A strut folds the thumb of a robotic hand as the thumb swings. One end of that strut needs a fixed point behind the palm, and this part provides it.

Measured from a 2.2 mm screw hole in the palm's back face, with "out" toward the thumb:
- Strut pin: 6 out and 5.5 behind the face, its axis parallel to the palm. It is a shoulder screw with an M2 thread, which reaches 4.7 mm into this part, and it is taken out whenever the thumb is serviced.
- Strut force: up to 37 N, push or pull, within 17° of square to the palm.
- Palm: 4.5 mm thick, with two openings 4.8 × 3.8 mm, 5 out and 5 in from the hole, the 3.8 along that line.

300 a year; dry indoor use.

The strut pushes and pulls almost square to the palm, in the plane of a plate standing on edge, so a laser-cut piece of 4.5 mm acrylic is enough.

Two tabs, 3.5 wide, fill the palm's openings and keep the cheek from shifting or turning. When the strut pushes it off the palm, one M2 screw holds it, with a square nut in a T-slot between the tabs. The slot is 6.5 deep, so a 10 mm screw through the palm has 1 mm to spare.

The pin carries 37 N and is removed for service, which would wear a thread cut in acrylic. I drill a 3 mm hole for a brass M2 insert instead, with at least 2.4 mm of acrylic round it. The free corners are rounded.

The model, in build123d:

```python
"""Anchor cheek, drawn flat: x runs out from the palm's screw hole; the palm's back face is at y = -4.5, and behind it is toward -y."""

from collections import namedtuple
from build123d import *

SHEET = 4.5  # black cast acrylic
THUMB_CHEEK_T = 8  # the thumb's root bearing
SHEET_TOLERANCE = 0.15  # cast sheet varies by more: it is bought sorted by thickness, and gauged before it is cut
SHEET_PLAY = 2 * SHEET_TOLERANCE  # across a sheet, in a slot or on a bush
CUT_PLAY = 0.3  # between two cut edges
SLOT = SHEET + SHEET_PLAY
LEAD_IN = 0.5
M2, M2_5, M3 = 2, 2.5, 3
CLEAR = {M2: 2.2, M2_5: 2.7, M3: 3.4}
CUT_CLEAR = {M2: 2.4, M2_5: 2.9}  # slots and cut holes for a screw
SQUARE_NUT = {M2: (4, 1.2)}  # DIN 562: across flats, high
INSERT_D = 3
FLANGE_T, BUSH_BORE, PIVOT_CHAMFER = 0.5, 2.6, 0.2
Bush = namedtuple("Bush", "name hole flange span")
PIVOT_BUSH = Bush("Pivot bush", 5, 9.5, FLANGE_T + SLOT)
KNUCKLE_BUSH = Bush("Knuckle bush", 4, 7.5, 2 * (FLANGE_T + SHEET) + FLANGE_T + SHEET_PLAY)  # through first phalanx, shim and lug cheek
THUMB_BUSH = Bush("Thumb bush", KNUCKLE_BUSH.hole, PIVOT_BUSH.flange, FLANGE_T + THUMB_CHEEK_T + SHEET_PLAY)  # through the thumb's cheek
BUSHES = (PIVOT_BUSH, KNUCKLE_BUSH, THUMB_BUSH)
LAYER_GAP = FLANGE_T + SHEET_PLAY / 2
EYE_HOLE, EYE_CHAMFER = 3, 0.2
CHEEK_Z = -SHEET / 2
FIRST_Z = CHEEK_Z - LAYER_GAP - SHEET  # first phalanx and fingertip
MIDDLE_Z = FIRST_Z - LAYER_GAP - SHEET  # lug cheek and middle phalanx
LUG_OFFSET = MIDDLE_Z + SHEET / 2
KNUCKLE = (14, 4)
STRUT_ANCHOR = (-1, 7)
FINGER_TABS, ANCHOR_TABS = (5.5, 4.5), (5, 3.5)  # from the cheek's screw, wide
NUT_DEPTH, NUT_POCKET, BOLT_DEPTH = 2.5, 2, 6.5  # T-slot, from the palm's face
FINGER_TRAVEL, LITTLE_TRAVEL = (-20, 54.2), (-20, 49.7)  # of the knuckle: open, and shut with the tip on the cover
THUMB_TRAVEL = (-71, 6.5)  # shut, its tip lies over the ring finger's
FIRST_L = 34.5
FIRST_LINK = (-7.5, 38)
FIRST_ROD = (10, -4.5)  # the lever that the push rod works
Middle = namedtuple("Middle", "name length strut stop corners")
LONG = Middle("Middle phalanx", 35.5, (2, -13), (-0.5, 25.5),
              [(-2, -17, 3.5), (6, -17, 3.5), (7, 0, 30), (5.3, 16, 60), (7.3, 42.5, 6.3), (-7.3, 42.5, 6.3), (-6.3, 18, 60), (-8, -1, 12)])
SHORT = Middle("Little middle phalanx", 26.5, (-1, -14.5), (-0.5, 16.5),
               [(-4.5, -18.5, 3.5), (3.5, -18.5, 3.5), (7, 0, 30), (5.5, 12, 40), (7, 32.5, 6), (-7, 32.5, 6), (-6.3, 13, 40), (-8, -1, 12)])
THUMB_MIDDLE = Middle("Thumb middle phalanx", 20.5, (-9.5, 2), (4.5, 11),
                      [(-6.5, -8, 4.5), (8.5, -8, 7), (7.5, 8, 20), (7.3, 27.5, 6.5), (-7.5, 27.5, 6.5), (-6.5, 7.5, 5), (-13.5, 5.5, 3), (-13.5, -1.5, 3), (-7, -2, 1)])
TIP_LINK = (4, -4.5)
THUMB_TIP_LINK = (5.5, -5.5)
Link = namedtuple("Link", "name length width bends")
STRUT = Link("Finger strut", 30.5, 4.6, [(5, 9.5, 4), (15, -7, 5.5)])
THUMB_STRUT = Link("Thumb strut", 41, 5.2, [(0, -9.5, 8), (16.5, -9, 8.5), (23, 8.7, 8), (40.5, 8.2, 8)])
LONG_LINK = Link("Tip link", 28, 4.6, [(14, -7.5, 26)])
SHORT_LINK = Link("Short tip link", 18, 4.6, [(9, -5, 15)])
STRAIGHT_LINK = Link("Thumb tip link", 13.5, 4.6, [])
LINKS = (STRUT, THUMB_STRUT, LONG_LINK, SHORT_LINK, STRAIGHT_LINK)
THUMB_TILT, THUMB_ANCHOR = 20, (6, -10)
THUMB_KNUCKLE = (0, 15)
THUMB_L, THUMB_ROD = 23.5, (-8, 3.7)
THUMB_LINK = (-4.5, 27.3)  # the tip folds only a little, so that it reaches the fingers
THUMB_BOLT = 5.5
ANCHOR_CHEEK = [(-9.5, -SHEET, 0), (-9.5, -15, 7), (11.5, -15, 5), (9.5, -SHEET, 0)]
Digit = namedtuple("Digit", "name root fan curl travel middle link servo rod")
FAN, FAN_STEP = -16, 9.5
FINGERS = [
    Digit("index", (37.5, 62), FAN, -4, FINGER_TRAVEL, LONG, LONG_LINK, (23, 32, 26), 36),
    Digit("middle", (17.3, 75.3), FAN + FAN_STEP, 17, FINGER_TRAVEL, LONG, LONG_LINK, (9.3, 42.5, 0), 36.5),
    Digit("ring", (-5.5, 71.8), FAN + 2 * FAN_STEP, 23, FINGER_TRAVEL, LONG, LONG_LINK, (-5, 38, 0), 36.5),
    Digit("little", (-25, 62.5), FAN + 3 * FAN_STEP, 35, LITTLE_TRAVEL, SHORT, SHORT_LINK, (-26.5, 30.3, 0), 34.5),
]
THUMB = Digit("thumb", (37.4, 15), -90 - THUMB_TILT, -70, THUMB_TRAVEL, THUMB_MIDDLE, STRAIGHT_LINK, (2, 17.5, 100), 33)
COVER_MID = 3.5
POST_HALF = 18.7
POST_Z = 52.5
POSTS = [(COVER_MID - POST_HALF, POST_Z), (COVER_MID + POST_HALF, POST_Z), (-16, 18.8)]
WRIST_Z, WRIST_BOLT = 5.3, 10
WRIST_TOP_BOLT = (-15.7, 34)  # through palm and carrier, behind the cover
LEAD_TIE, TIE_HOLE, TIE_SPAN = (-13.5, 26), 3.2, 5  # through two holes, it holds three leads down on the carrier, away from the thumb's crank


def on_palm(digit):
    """A digit's frame in the palm's sketch: x across the digit, y along the row of its tabs."""
    return Pos(*digit.root) * Rot(0, 0, digit.fan)


def flat(place):
    return round(place.position.X, 3), round(place.position.Y, 3)


CHEEK_FEET = [*((on_palm(f), FINGER_TABS) for f in FINGERS), (on_palm(THUMB) * Pos(LUG_OFFSET, 0), ANCHOR_TABS)]
THUMB_SEAT = on_palm(THUMB) * Pos(CHEEK_Z + THUMB_CHEEK_T / 2, 0)
THUMB_FEET = [flat(THUMB_SEAT * Pos(0, side * THUMB_BOLT)) for side in (-1, 1)]  # inner, outer
WRIST_BOLTS = [(-WRIST_BOLT, WRIST_Z), (WRIST_BOLT, WRIST_Z), WRIST_TOP_BOLT]
TIE_HOLES = [(LEAD_TIE[0], LEAD_TIE[1] + side * TIE_SPAN / 2) for side in (-1, 1)]
HOLES = {
    "Palm plate": [("cut", CLEAR[M3], POSTS), ("cut", TIE_HOLE, TIE_HOLES), ("drill", CLEAR[M2], [flat(foot) for foot, _ in CHEEK_FEET]), ("drill", CLEAR[M2_5], [*WRIST_BOLTS, *THUMB_FEET])],
    "Servo carrier": [("cut", CLEAR[M3], POSTS), ("cut", TIE_HOLE, TIE_HOLES), ("cut", CUT_CLEAR[M2_5], [WRIST_TOP_BOLT])],
    "Cover": [("cut", CLEAR[M3], POSTS)],
    "Back cover": [("cut", CLEAR[M3], POSTS)],
    "Lug cheek": [("ream", KNUCKLE_BUSH.hole, [KNUCKLE]), ("tap", M2, [STRUT_ANCHOR])],
    "Tab cheek": [("tap", M2_5, [KNUCKLE])],
    "Thumb cheek": [("ream", THUMB_BUSH.hole, [THUMB_KNUCKLE])],
    "Anchor cheek": [("drill", INSERT_D, [THUMB_ANCHOR])],
    "First phalanx": [("ream", KNUCKLE_BUSH.hole, [(0, 0)]), ("drill", CLEAR[M2], [FIRST_ROD]), ("tap", M2_5, [(0, FIRST_L)]), ("tap", M2, [FIRST_LINK])],
    "Thumb first phalanx": [("drill", CLEAR[M2], [THUMB_ROD]), ("drill", BUSH_BORE, [(0, 0), (0, THUMB_L)]), ("drill", INSERT_D, [THUMB_LINK])],
    "Fingertip": [("tap", M2_5, [(0, 0)]), ("tap", M2, [TIP_LINK])],
    "Thumb fingertip": [("drill", BUSH_BORE, [(0, 0)]), ("drill", INSERT_D, [THUMB_TIP_LINK])],
    **{m.name: [("ream", PIVOT_BUSH.hole, [(0, 0), (0, m.length)]), ("drill", CLEAR[M2], [m.stop]), ("drill", INSERT_D, [m.strut]) if m is THUMB_MIDDLE else ("tap", M2, [m.strut])]
       for m in (LONG, SHORT, THUMB_MIDDLE)},
    **{k.name: [("ream", EYE_HOLE, [(0, 0), (k.length, 0)])] for k in LINKS},
}
MOUTH = {EYE_HOLE: EYE_CHAMFER, **{bush.hole: PIVOT_CHAMFER for bush in BUSHES}}
ENTERED_BELOW = ("Thumb cheek", STRUT.name, THUMB_STRUT.name)


def outline(corners):
    with BuildSketch() as sketch:
        with BuildLine():
            FilletPolyline(*[c[:2] for c in corners], radius=[c[2] for c in corners], close=True)
        make_face()
    return sketch.sketch


def tab(width, length=SHEET):
    """A tab that passes through a plate toward -y, with a lead-in."""
    with BuildSketch() as sketch:
        Rectangle(width, length, align=(Align.CENTER, Align.MAX))
        chamfer(sketch.vertices().group_by(Axis.Y)[0], LEAD_IN)
    return sketch.sketch


def t_slot(thread):
    """Room for a bolt and its nut, running along +y from the face that the plate stands on."""
    with BuildSketch() as sketch:
        Rectangle(CUT_CLEAR[thread], BOLT_DEPTH, align=(Align.CENTER, Align.MIN))
        with Locations((0, NUT_DEPTH)):
            Rectangle(SQUARE_NUT[thread][0] + CUT_PLAY, NUT_POCKET, align=(Align.CENTER, Align.MIN))
    return sketch.sketch


def cheek_sketch(corners, foot, tabs, low_tab=None):
    """A cheek with two tabs and a T-slot at its foot."""
    out, width = tabs
    with BuildSketch() as sketch:
        add(outline(corners))
        with Locations(foot * Pos(-out, 0)):
            add(tab(width))
        with Locations(foot * Pos(out, 0)):
            add(tab(low_tab or width))
        with Locations(foot):
            add(t_slot(M2), mode=Mode.SUBTRACT)
    return sketch.sketch


ANCHOR_FOOT = Pos(0, -SHEET) * Rot(0, 0, 180)
name = "Anchor cheek"
sketch = cheek_sketch(ANCHOR_CHEEK, ANCHOR_FOOT, ANCHOR_TABS)
thickness = SHEET

with BuildPart() as plate:
    extrude(sketch, amount=thickness, dir=(0, 0, 1))
    for kind, diameter, places in HOLES[name]:
        with Locations(*places):
            Hole(diameter / 2)
        if kind == "ream":
            chamfer(plate.edges(Select.LAST).filter_by(GeomType.CIRCLE).group_by(Axis.Z)[0 if name in ENTERED_BELOW else -1], MOUTH[diameter])

result = plate.part
```
